This piece closes the bottom of a sealed outdoor steel box and carries the pull of a charging cable, 250 N straight down. Taking x from the box's middle, y up from the floor's lowest face and z from the wall, it is welded between sides 257 apart, a back at z = 3 with two 10.3 mm slots at x = ±40, and front rims 226 apart; its front completes an 18 mm high sealing face at z = 97, with an M4 cover screw at x = 0, y = 10.5. An M25 cable gland at x = -90, z = 55 hangs 29 below its seat and should stay hidden by a housing edge at y = -12, with the cable's anchor welded above it; a plugged M25 hole sits at x = 0, z = 55, and M4 screws for the front panel enter from below at x = ±45, z = 84. Make 4,000 a year.

The gland sets the shape. On a flat floor it would hang 17 mm below the housing's edge, so the left end steps up to a shelf whose underside is at y = 16.5. The gland then ends 0.5 mm below the edge.

It is 1.5 mm galvanised steel, laser cut and folded, 256.7 wide to slip between the sides for TIG welding. Two tabs 10 wide enter the slots in the back and hold it in place. The front folds up into an 18 mm flange that carries the cover's nut. At the shelf the flange runs on as a flat strip, and the shelf's front edge is welded to its back.

That weld matters: a cautious estimate without it has the shelf yielding from 175 N, so a pull test at 250 N is needed. The M25 holes are 25.3 across. The 5.4 holes take pressed nuts, closed ones for the screws from below, so that water cannot follow the thread.

CAD program (FreeCAD, mm):

```python
"""Floor. Its shelf is welded to the back of its own flange."""

import FreeCAD as App
import Part
from FreeCAD import Vector

STEEL = 1.5
SEAM = 0.3
BODY_W = 260
FLOOR_Y = 12
RIM_Z = 97
RIM_W = 18
SHELF_X, SHELF_Y = -57, FLOOR_Y + RIM_W - STEEL  # at its left end the floor steps up, and hides the gland
TAB_XS, TAB_W, RIM_STEP = (-40, 40), 10, 1  # tabs in the back and steps in the rim stop floor and ceiling for welding
BACK_Z = 2 * STEEL
GLAND_HOLE = 25.3
GLAND_AT = (-90, 55)
SPARE_AT = (0, 55)
CLINCH_HOLE = 5.4
OPENING_W = BODY_W - 2 * RIM_W
RIM_SCREW_IN = 10.5
ANGLE_XS = (-45, 45)
ANGLE_HOLE_Z = 84
PLATE_SCREWS = [(x, ANGLE_HOLE_Z) for x in ANGLE_XS]

XZ = App.Placement(Vector(0, 0, 0), App.Rotation(Vector(1, 0, 0), 90))


def folded(corners, t):
    """Section of a bent sheet whose middle line has these corners, all square."""
    points = [Vector(*p) for p in corners]
    ways = [(b - a).normalize() for a, b in zip(points, points[1:])]
    sides, starts, ends = [], [], []
    for side in (1, -1):
        first, last = [Vector(-w.y, w.x, 0) * (side * t / 2) for w in (ways[0], ways[-1])]
        at, lines = points[0] + first, []
        starts.append(at)
        for corner, u, v in zip(points[1:-1], ways, ways[1:]):
            r = t if side * u.cross(v).z > 0 else 2 * t
            centre = corner + (v - u) * (1.5 * t)
            bend_start, bend_end = centre - v * r, centre + u * r
            middle = centre + (u - v).normalize() * r
            lines += [Part.LineSegment(at, bend_start), Part.Arc(bend_start, middle, bend_end)]
            at = bend_end
        ends.append(points[-1] + last)
        lines.append(Part.LineSegment(at, ends[-1]))
        sides.append(lines)
    outline = sides[0] + [Part.LineSegment(*ends)] + sides[1][::-1] + [Part.LineSegment(*starts)]
    return Part.Face(Part.Wire([line.toShape() for line in outline]))


def holes(wall, plane, deep, *groups):
    """Through holes in a wall, each group a diameter and its places."""
    cylinders = [
        Part.makeCylinder(d / 2, deep, Vector(x, y, -deep)).transformed(plane.toMatrix())
        for d, places in groups
        for x, y in places
    ]
    return wall.cut(cylinders)


WALL_W, FLANGE_W = BODY_W - 2 * STEEL - SEAM, OPENING_W + 2 * RIM_STEP - SEAM


def end_wall(section, fold_from, *openings):
    """Closes an end of the body, welded all round; its flange, folded up from x = fold_from on, completes the rim. Its outer face is y = 0."""
    rim, fold = RIM_Z - STEEL / 2, FLANGE_W / 2 - fold_from

    wall = Part.makeBox(WALL_W, RIM_W, RIM_Z - STEEL - BACK_Z - SEAM / 2, Vector(-WALL_W / 2, 0, BACK_Z))
    wall = wall.makeFillet(STEEL, [e for e in wall.Edges if abs(e.Length - RIM_W) < 1e-6])
    tab_h = 2 * (STEEL - SEAM)
    wall = wall.multiFuse([
        Part.makeBox(TAB_W, RIM_W, tab_h, Vector(x - TAB_W / 2, 0, BACK_Z - tab_h / 2)) for x in TAB_XS
    ])
    wall = wall.cut(Part.makeBox(fold + 2 * SEAM, RIM_W, RIM_W, Vector(fold_from - SEAM, 0, RIM_Z - 2.5 * STEEL)))
    wall = wall.common(folded(section, STEEL).extrude(Vector(0, 0, RIM_Z)))

    flange = folded([(STEEL / 2, RIM_Z - RIM_W), (STEEL / 2, rim), (RIM_W, rim)], STEEL).extrude(Vector(0, 0, fold))
    flange.Placement = App.Placement(
        Vector(fold_from, 0, 0),
        App.Rotation(Vector(0, 1, 0), Vector(0, 0, 1), Vector(1, 0, 0)),
    )
    strip = Part.makeBox(FLANGE_W, RIM_W - 2 * STEEL, STEEL, Vector(-FLANGE_W / 2, 2 * STEEL, RIM_Z - STEEL))
    wall = wall.fuse(flange).fuse(strip).removeSplitter()

    top = App.Placement(Vector(0, 0, RIM_Z), App.Rotation())
    wall = holes(wall, top, STEEL, (CLINCH_HOLE, [(0, RIM_SCREW_IN)]))
    wall = holes(wall, XZ, RIM_W, *openings)
    return wall.removeSplitter()


low, high, riser = STEEL / 2, SHELF_Y - FLOOR_Y + STEEL / 2, SHELF_X - STEEL / 2

result = end_wall([(BODY_W / 2, low), (riser, low), (riser, high), (-BODY_W / 2, high)], SHELF_X + 2 * STEEL + SEAM,
                  (GLAND_HOLE, [GLAND_AT, SPARE_AT]), (CLINCH_HOLE, PLATE_SCREWS))
Part.show(result)
```
